We need the first pinion of a small solar toy's gear train, 200,000 a year. It sits fast on the motor's smooth shaft, 0.8 mm in diameter, whose tip is 7 mm from the motor's face. All distances here are from that face.

It drives a nylon wheel of 36 teeth, module 0.3, 20° pressure angle, shifted −0.4 module, 11.25 mm over the tips. The centres are 6.75 mm apart, the ratio is 4:1, and the wheel's teeth lie from 5.3 to 6.3 mm.

A loose gear on the same shaft ends at 4.1 mm. Your part keeps it on and must leave it 0.2 mm of float. Beyond the tip there is room to 11 mm.

The motor gives 0.048 mN m at most and runs at 6,500 rpm, 10,000 unloaded. It runs dry.

A ratio of 4:1 against 36 teeth means 9 teeth. So few teeth have thin roots, so I shift them outward by 0.4 module, which matches the wheel. The root circle is then 2.1 mm, and 0.67 mm of wall remains round the bore.

The tooth load is only 0.048 / 1.35 = 0.04 N. Low friction matters more than strength, and acetal runs well dry on nylon. It is moulded.

The bore is 0.03 mm tight on the shaft and blind. Its closed end stops on the shaft's tip, so pressing it home sets the depth: the open end comes to 4.3 mm and leaves the loose gear its 0.2 mm. The teeth run from 4.3 to 7 mm and overlap the wheel on both sides.

The closed end is a disc, 3.6 mm across and 0.9 thick. The gate sits in its middle, where nothing runs against it, and the plastic flows along the bore without a weld line.

CAD program (CadQuery, mm):

```python
"""Motor pinion. z = 0 is the outer face of its closed end, 7.9 mm from the motor's face; z runs toward the motor."""

import math
import cadquery as cq

ON_STEEL = 0.03  # interference of the bore on the motor's shaft
LEAD_IN = 0.3
FLOAT = 0.2  # between faces that run past each other
MOTOR_NOSE_L = 0.4
SHAFT_D, SHAFT_L = 0.8, 7
MOTOR_X = -5.3  # the motor's face, on the toy's own x axis; the shaft points to -x
MODULE = 0.3
PINION_TEETH = 9
PRESSURE_ANGLE, SHIFT, BACKLASH = 20, 0.4, 0.06
PINION_ADDENDUM, GEAR_ADDENDUM, ROOT_CLEARANCE = 1, 1.15, 0.25
PINION_THICKER = 0.02  # taken from the wheel's teeth, to leave a land on the pinion's
SECOND_GEAR_L = 3.5
SECOND_GEAR_X = MOTOR_X - MOTOR_NOSE_L - FLOAT - SECOND_GEAR_L
PINION_CAP_D, PINION_CAP_T = 3.6, 0.9  # the motor pinion's closed end, which stops on the shaft's tip
MOTOR_PINION_X = MOTOR_X - SHAFT_L - PINION_CAP_T
MOTOR_PINION_L = SECOND_GEAR_X - FLOAT - MOTOR_PINION_X


def polar(radius, degrees):
    return radius * math.cos(math.radians(degrees)), radius * math.sin(math.radians(degrees))


def bore_cutter(d, z0, z1, mouths):
    """A bore from z0 to z1 with a lead-in at the heights listed in mouths."""
    lead = min(LEAD_IN, d / 6)
    start = [(d / 2 + lead, z0), (d / 2, z0 + lead)] if z0 in mouths else [(d / 2, z0)]
    end = [(d / 2, z1 - lead), (d / 2 + lead, z1)] if z1 in mouths else [(d / 2, z1)]
    return (
        cq.Workplane("XZ")
        .polyline([(0, z0), *start, *end, (0, z1)])
        .close()
        .revolve(360, (0, 0, 0), (0, 1, 0))
    )


def gear_outline(teeth):
    """The involute teeth of a pinion or a wheel, the first one centred on +y."""
    sign, addendum, mate = (1, PINION_ADDENDUM, GEAR_ADDENDUM) if teeth == PINION_TEETH else (-1, GEAR_ADDENDUM, PINION_ADDENDUM)
    alpha, shift = math.radians(PRESSURE_ANGLE), sign * SHIFT
    pitch_r = MODULE * teeth / 2
    base_r = pitch_r * math.cos(alpha)
    tip_r, root_r = pitch_r + MODULE * (addendum + shift), pitch_r - MODULE * (mate + ROOT_CLEARANCE - shift)
    thickness = MODULE * (math.pi / 2 + 2 * shift * math.tan(alpha)) + sign * PINION_THICKER - BACKLASH / 2

    def half_angle(r):
        roll = math.acos(min(base_r / r, 1))
        return math.degrees(thickness / (2 * pitch_r) + math.tan(alpha) - alpha - math.tan(roll) + roll)

    start_r = max(base_r, root_r)
    flank = (start_r, (start_r + tip_r) / 2, tip_r)
    step = 360 / teeth
    outline = cq.Workplane("XY").moveTo(*polar(start_r, 90 - half_angle(start_r)))
    for k in range(teeth):
        middle = 90 + k * step
        rising = [polar(r, middle - half_angle(r)) for r in flank]
        falling = [polar(r, middle + half_angle(r)) for r in reversed(flank)]
        outline = (
            outline.threePointArc(rising[1], rising[2])
            .lineTo(*falling[0])
            .threePointArc(falling[1], falling[2])
            .lineTo(*polar(root_r, middle + half_angle(root_r)))
            .lineTo(*polar(root_r, middle + step - half_angle(root_r)))
        )
        if k < teeth - 1:
            outline = outline.lineTo(*polar(start_r, middle + step - half_angle(start_r)))
    return outline.close()


cap = cq.Workplane("XY").circle(PINION_CAP_D / 2).extrude(PINION_CAP_T)
toothed = gear_outline(PINION_TEETH).extrude(MOTOR_PINION_L - PINION_CAP_T).translate((0, 0, PINION_CAP_T))
bore = bore_cutter(SHAFT_D - ON_STEEL, PINION_CAP_T, MOTOR_PINION_L, [MOTOR_PINION_L])

result = cap.union(toothed).cut(bore)
```
